- Stiffens a 2.5 mm acrylic wing from below, and ties it to its pivot and to the link that sweeps it. One design must serve left and right wings.
- Datum: the tip end of the aileron's hinge; x aft, y along the hinge, outward.
- Leading edge: from (-37, 21) to (-46, -155). Keep the aileron's notches open: they reach x = -13.6, from y = -79 to -39 and from -151 to -119.
- Pivot at (21.7, -160.4). A nut's flange, 8 mm across and 1.4 mm thick, lies there between the wing and a 3 mm bar glued underneath.
- Link pin, 2.5 mm, at (-58, -146.3).
- Room at the root: at full sweep a fixed guide of the sweep slider reaches up into the frame's layer, with its end at (-35.7, -157.8); keep 2 mm off it. Behind the hinge, the aileron's inner edge runs from (0, -150) to (22, -152) and on to (64, -172); stay inward of it.
- Aileron servo, 20 mm in x by 17 mm in y, centred at (-27.7, -99.2) and glued to the wing itself.
- Loads: 1.4 N of air, 80 mm from the pivot; 5 N at the link pin.
- Four a year.

A flat piece can be turned over for the other wing, so this is one laser-cut sheet with no handed features. Phenolic laminate of 1.5 mm just buries the nut's 1.4 mm flange, in an 8.2 mm hole.

Two spars, 2.5 mm wide, run along the wing. The front one is centred 2.5 mm behind the leading edge. The rear one, at x = -16, clears the notches by 1.1 mm. A rib joins them at y = -55.

Further in, a plate between the spars has a 20.3 x 17.3 mm opening that locates the servo. From y = -135 inward the spars meet in a solid root plate, because the wing is narrowest there and the load turns toward the pivot.

From the pivot an arm tapers forward to the link pin, 81 mm away. The pin's hole is reamed to 2.5 mm.

The model, in CadQuery:

```python
"""Wing frame. Spars, rib, servo seat and root plate; the flange of the pivot's nut lies in it, between wing and root bar."""

from math import acos, atan2, cos, degrees, dist, radians, sin, sqrt
import cadquery as cq

SWEEP = 25
PLATE = 2.5  # white acrylic of the airplane
LAMINATE = 1.5
SLOT_PLAY = 0.1
DECK_WAIST = 25
HINGE_GAP = 0.4
WING_TIP, HINGE_SWEEP = (-166, 163), 30
TIP_CHORD, LEADING_SWEEP = 43, 27
AILERON_TIP, AILERON_TAPER = (33, -16), 11.2
AILERON_TABS, TAB_DEPTH, TAB_PLAY = ((-78, -40), (-150, -120)), 13, 0.6
AILERON_WAIST, AILERON_ROOT = (22, -152), -172  # the aileron clears the deck with the wing straight; the wing's own root fills the rest
AILERON_HORN, NOTCH_R, ROOT_GAP = -86, 2, 0.8
ROOT_LAP, ROOT_CLEAR = 2, 2.5
PIVOT = (-67, 35)
ROOT_BAR = 85
ROOT_BAR_W = 5
LINK_PIN_AT = 81
BAR_EYE_R = 3.5
BAR_SWEPT = 20  # the root bars lean in by this angle at full sweep
BAR_W = 2.5
GUIDE_W = 17
REAR_SPAR, SPAR_TIP, RIB_AT, ROOT_PLATE_AT = -16, -3, -55, -135  # the spars lie close, under the narrow acrylic wing, and meet in a root plate
PIN_D = 2.5
PIVOT_BOSS_R = 6
NUT_FLANGE_D = 8
MICRO = (20, 8.5, 17)
MICRO_SHAFT = 5
MICRO_GAP = 4.7
MICRO_ARM = 7
SEAT_PLAY = 0.15
HORN_R = 10
AILERON_PUSHROD = 23


def polar(origin, length, angle):
    return origin[0] + length * cos(radians(angle)), origin[1] + length * sin(radians(angle))


def bearing(a, b):
    return degrees(atan2(b[1] - a[1], b[0] - a[0]))


def crossing(a, angle_a, b, angle_b):
    """Where two lines meet, each given by a point and its direction."""
    return polar(a, dist(a, b) * sin(radians(bearing(a, b) - angle_b)) / sin(radians(angle_a - angle_b)), angle_a)


def in_wing(point):
    """A point of the airplane's plan, in the right wing's own axes."""
    return polar((0, 0), dist(WING_TIP, point), bearing(WING_TIP, point) - HINGE_SWEEP)


def on_root_bar(ahead, outward=0):
    """A point by the right root bar, in the wing's own axes."""
    return polar(polar(in_wing(PIVOT), ahead, BAR_WAY), outward, BAR_WAY - 90)


def swept(point):
    """Where a point of the straight right wing lies at full sweep."""
    return polar(PIVOT, dist(PIVOT, point), bearing(PIVOT, point) + SWEEP)


def micro_axis(pushrod, sunk=0):
    """A control servo's output, ahead of the hinge and below the taped face, so both are negative; its case is sunk into the other face."""
    z = sunk - PLATE - MICRO[1] / 2
    return -sqrt(pushrod**2 - (z - MICRO_ARM + HORN_R) ** 2), z


def micro_seat(hinge_x, horn_at, pushrod, case_side, sunk=0):
    """The middle of a control servo's case on its plate."""
    return hinge_x + micro_axis(pushrod, sunk)[0] - MICRO_SHAFT, horn_at + case_side * (MICRO_GAP + MICRO[2] / 2)


BAR_WAY = 180 + BAR_SWEPT - HINGE_SWEEP
LEADING_WAY = LEADING_SWEEP - HINGE_SWEEP - 90
LEADING_TIP = polar((0, 0), TIP_CHORD, 180 - HINGE_SWEEP)
AILERON_CORNER = crossing(AILERON_TIP, AILERON_TAPER - 90, (0, AILERON_ROOT), 0)
SEAT = (MICRO[0] + 2 * SEAT_PLAY, MICRO[2] + 2 * SEAT_PLAY)
AILERON_SEAT = micro_seat(0, AILERON_HORN, AILERON_PUSHROD, -1)
STRAIGHT_LAP, STRAIGHT_CLEAR = [(in_wing(swept((PIVOT[0], y))), SWEEP - HINGE_SWEEP) for y in (DECK_WAIST - ROOT_LAP, ROOT_CLEAR)]
GUIDE_CLEAR = (in_wing((PIVOT[0], GUIDE_W / 2 + 2)), -HINGE_SWEEP)


def plate(*points):
    """A plate of laminate with these corners."""
    return cq.Workplane("XY").polyline(points).close().extrude(LAMINATE / 2, both=True)


def bar(a, b, width=BAR_W):
    """A round-ended bar from a to b."""
    return (
        cq.Workplane("XY")
        .center((a[0] + b[0]) / 2, (a[1] + b[1]) / 2)
        .slot2D(dist(a, b) + width, width, bearing(a, b))
        .extrude(LAMINATE / 2, both=True)
    )


def taper(a, radius_a, b, radius_b):
    """Two discs and what lies between their tangents."""
    way = bearing(a, b)
    ways = [way + side * degrees(acos((radius_a - radius_b) / dist(a, b))) for side in (-1, 1)]
    return (
        cq.Workplane("XY")
        .moveTo(*polar(a, radius_a, ways[0]))
        .lineTo(*polar(b, radius_b, ways[0]))
        .threePointArc(polar(b, radius_b, way), polar(b, radius_b, ways[1]))
        .lineTo(*polar(a, radius_a, ways[1]))
        .threePointArc(polar(a, radius_a, way + 180), polar(a, radius_a, ways[0]))
        .close()
        .extrude(LAMINATE / 2, both=True)
    )


def aileron_room():
    """The room in which the aileron and its tabs swing."""
    rear, slant = -HINGE_GAP / 2, bearing(AILERON_WAIST, AILERON_CORNER)
    tongue, root = (rear, AILERON_TABS[-1][0] - TAB_PLAY), polar(AILERON_CORNER, ROOT_GAP, slant - 90)
    beyond = polar(root, TAB_DEPTH, slant)
    room = plate((rear, TIP_CHORD), tongue, crossing(tongue, bearing((0, AILERON_TABS[-1][0]), AILERON_WAIST), root, slant), beyond, (beyond[0], TIP_CHORD))
    for y0, y1 in AILERON_TABS:
        notch = (
            cq.Workplane("XY")
            .box(NOTCH_R + TAB_DEPTH + TAB_PLAY, y1 - y0 + 2 * TAB_PLAY, LAMINATE, centered=(False, False, True))
            .edges("|Z")
            .fillet(NOTCH_R)
            .translate((-TAB_DEPTH - TAB_PLAY, y0 - TAB_PLAY, 0))
        )
        room = room.union(notch)
    return room


pivot = in_wing(PIVOT)
front_tip = crossing(polar(LEADING_TIP, BAR_W, LEADING_WAY + 90), LEADING_WAY, (0, LEADING_TIP[1] - 2 * BAR_W + SPAR_TIP), 0)
front_spar = (front_tip, LEADING_WAY)
front_root, lap = crossing(*front_spar, pivot, BAR_WAY), (polar(STRAIGHT_LAP[0], BAR_W, STRAIGHT_LAP[1] + 90), STRAIGHT_LAP[1])
seat_ends = [AILERON_SEAT[1] + side * (SEAT[1] / 2 + BAR_W) for side in (-1, 1)]

root_plate = plate(
    (0, ROOT_PLATE_AT), crossing(*front_spar, (0, ROOT_PLATE_AT), 0), front_root, crossing(*GUIDE_CLEAR, pivot, BAR_WAY),
    crossing(*GUIDE_CLEAR, *lap), crossing(*lap, pivot, BAR_WAY + 90), pivot,
)
seat_plate = plate(*[(REAR_SPAR, y) for y in seat_ends], *[crossing(*front_spar, (0, y), 0) for y in seat_ends[::-1]])

part = (
    bar(pivot, on_root_bar(ROOT_BAR), ROOT_BAR_W)
    .union(taper(pivot, PIVOT_BOSS_R, on_root_bar(LINK_PIN_AT), BAR_EYE_R))
    .union(root_plate)
    .union(bar(front_tip, front_root))
    .union(bar((REAR_SPAR, SPAR_TIP), (REAR_SPAR, ROOT_PLATE_AT)))
    .union(bar((REAR_SPAR, RIB_AT), crossing(*front_spar, (0, RIB_AT), 0)))
    .union(seat_plate)
    .cut(cq.Workplane("XY").center(*AILERON_SEAT).rect(*SEAT).extrude(LAMINATE, both=True))
    .cut(cq.Workplane("XY").center(*pivot).circle(NUT_FLANGE_D / 2 + SLOT_PLAY).extrude(LAMINATE, both=True))
    .cut(aileron_room())
    .cut(cq.Workplane("XY").center(*on_root_bar(LINK_PIN_AT)).circle(PIN_D / 2).extrude(LAMINATE, both=True))
)

result = part
```
